- Tilting hand of a welding robot, in a fork 72 mm wide. 3,000 a year.
- Datum: the tilt axis at mid-fork; x forward, y left.
- Right: bearing 40 × 52 × 7 from y −36. A gear centres on the same journal and bolts to its end at y −50: six M5 on 28 mm, two 5 mm dowels fore and aft.
- Left: 0.5 mm shim, then bearing 30 × 42 × 7, from y 36. Motor leads leave through its middle in a 23 mm guide.
- Front, x 50: tool unit on four M5 at radius 38.5 mm, 18° either side of top and bottom, with 4 mm dowels at top and bottom.
- The unit's motor reaches 92 mm back inside: 60 mm square for the first 46 mm, then 40 mm round, with sockets at its rear that face left.
- It tilts 140° each way; the fork's root is 94 mm behind the axis.
- Peak torque 70 N·m.
- Zero mark: a line on the left face, straight ahead of the axis, meets the left cheek's own at zero tilt.

The motor has to lie inside a 72 mm fork, so this is a thin box with two journals. I cast it in A356 in a gravity die round a sand core; 3,000 a year carries the die.

The body is 70 mm wide, 1 mm clear of each cheek. A 62 mm square room takes the motor and leaves 4 mm side walls. The rear wall is 7 mm, with about 11 mm of room behind the motor's sockets; the plugs go in from the left. Their leads pass the motor's round rear, with 11 mm beside it, to the left journal. The rear corners are rounded and swing within about 66 mm of the axis, well clear of the fork's root.

The right journal is solid, because it takes the drive torque. Its M5 threads run right through 19 mm of metal, and the dowels back up the screws' friction. The left one carries only bearing load, so it can be bored to 23 mm for the leads, with a 3.5 mm wall. Both journals are finished in one set-up, which keeps the two bearings in line.

CAD program (CadQuery, mm):

```python
"""Wrist housing."""

import math
import cadquery as cq

PITCH, TAP_DRILL = 0.8, 4.2  # M5
STOCK, DRAFT, LEAD_IN = 2.5, 2, 0.5
SEAT = 0.008
TICK_DEPTH = 0.6
J5_BORE = 40
PIVOT_BORE, PIVOT_WIDTH = 30, 7
J5_CIRCLE = 28
FORK_Y = 36
WRIST_REAR, WRIST_FACE, WRIST_HALF, WRIST_ROOM, TRUNNION_END = -60, 50, 35, 62, 50
PIVOT_END = FORK_Y + PIVOT_WIDTH


def polar(radius, *angles):
    return [(radius * math.cos(math.radians(a)), radius * math.sin(math.radians(a))) for a in angles]


UNIT_SCREWS = polar(38.5, 72, 108, 252, 288)
UNIT_PINS = polar(38.5, 90, 270)

WRIST_OUTLINE = [(WRIST_REAR, -38), (0, -43), (WRIST_FACE + 30, -45), (WRIST_FACE + 30, 45), (0, 43), (WRIST_REAR, 38)]
TRUNNIONS = [(-1, J5_BORE + SEAT, TRUNNION_END), (1, PIVOT_BORE + SEAT, PIVOT_END)]  # way, diameter, end


def trunnion(way, d, end):
    """A turned trunnion along y, on the foot of its cast boss."""
    def cast(y):
        return (d + 3) / 2 + (end + STOCK - y) * math.tan(math.radians(2 * DRAFT))

    low = WRIST_HALF - 1
    profile = [
        (0, low),
        (cast(low), low),
        (cast(FORK_Y), FORK_Y),
        (d / 2, FORK_Y),
        (d / 2, end - LEAD_IN),
        (d / 2 - LEAD_IN, end),
        (0, end),
    ]
    return (
        cq.Workplane("XY")
        .polyline([(r, way * y) for r, y in profile])
        .close()
        .revolve(360, (0, 0, 0), (0, 1, 0))
    )


# A cast wall across y, drafted both ways from the parting, its two rims rounded
outline = (
    cq.Sketch()
    .polygon(WRIST_OUTLINE + WRIST_OUTLINE[:1])
    .vertices("<X")
    .fillet(14)
    .reset()
    .vertices(">X")
    .fillet(12)
    .reset()
    .vertices(cq.selectors.BoxSelector((-1, -50, -1), (1, 50, 1)))
    .fillet(60)
    .reset()
)
half = (
    cq.Workplane("XY")
    .placeSketch(outline)
    .extrude(WRIST_HALF, taper=DRAFT)
    .faces(">Z")
    .edges()
    .fillet(9)
    .rotate((0, 0, 0), (1, 0, 0), 90)
)
housing = half.union(half.mirror("XZ"))

for way, d, end in TRUNNIONS:
    housing = housing.union(trunnion(way, d, end))

room = (
    cq.Workplane("YZ", origin=(WRIST_REAR + 7, 0, 0))
    .rect(WRIST_ROOM, WRIST_ROOM)
    .extrude(WRIST_FACE - WRIST_REAR)
    .edges("|X")
    .fillet(6)
    .faces("<X")
    .edges()
    .fillet(5)
)
housing = housing.cut(room)

# The front face
front = cq.Workplane("YZ", origin=(WRIST_FACE, 0, 0))
housing = housing.cut(front.rect(200, 200).extrude(100))

# A blind thread has its tap drill under it
depth = 11
deep = depth + 2 * PITCH
r = TAP_DRILL / 2
tap = (
    cq.Workplane("XZ")
    .polyline([
        (0, 0),
        (5 / 2, 0),
        (5 / 2, -depth),
        (r, -depth),
        (r, -deep),
        (0, -deep - r * math.tan(math.radians(20))),
    ])
    .close()
    .revolve(360, (0, 0, 0), (0, 1, 0))
    .val()
)
housing = (
    housing.copyWorkplane(cq.Workplane("YZ", origin=(WRIST_FACE, 0, 0)))
    .pushPoints(UNIT_SCREWS)
    .cutEach(lambda loc: tap.moved(loc), True)
)
housing = (
    housing.copyWorkplane(cq.Workplane("YZ", origin=(WRIST_FACE, 0, 0)))
    .pushPoints(UNIT_PINS)
    .hole(4, 6)
)

# Threads and dowels of the J5 trunnion
housing = (
    housing.copyWorkplane(cq.Workplane("XZ", origin=(0, -TRUNNION_END, 0)))
    .polarArray(J5_CIRCLE / 2, 90, 360, 6)
    .hole(5, TRUNNION_END - WRIST_ROOM / 2)
)
housing = (
    housing.copyWorkplane(cq.Workplane("XZ", origin=(0, -TRUNNION_END, 0)))
    .pushPoints([(-J5_CIRCLE / 2, 0), (J5_CIRCLE / 2, 0)])
    .hole(5, 9)
)

# Pivot bore, with lead-in
housing = (
    housing.copyWorkplane(cq.Workplane("ZX", origin=(0, PIVOT_END, 0)))
    .pushPoints([(0, 0)])
    .cskHole(23, 23 + 2 * LEAD_IN, 90, 13)
)

# An engraved line: a V-groove of 90 degrees
start, end = 35, 46
width = 2 * TICK_DEPTH + 0.25
sunk = TICK_DEPTH + 0.1
tick = (
    cq.Workplane("XZ", origin=((start + end) / 2, WRIST_HALF + 0.1, 0))
    .slot2D(end - start + width, width)
    .workplane(offset=sunk)
    .slot2D(end - start + width - 2 * sunk, width - 2 * sunk)
    .loft(ruled=True)
)

result = housing.cut(tick)
```
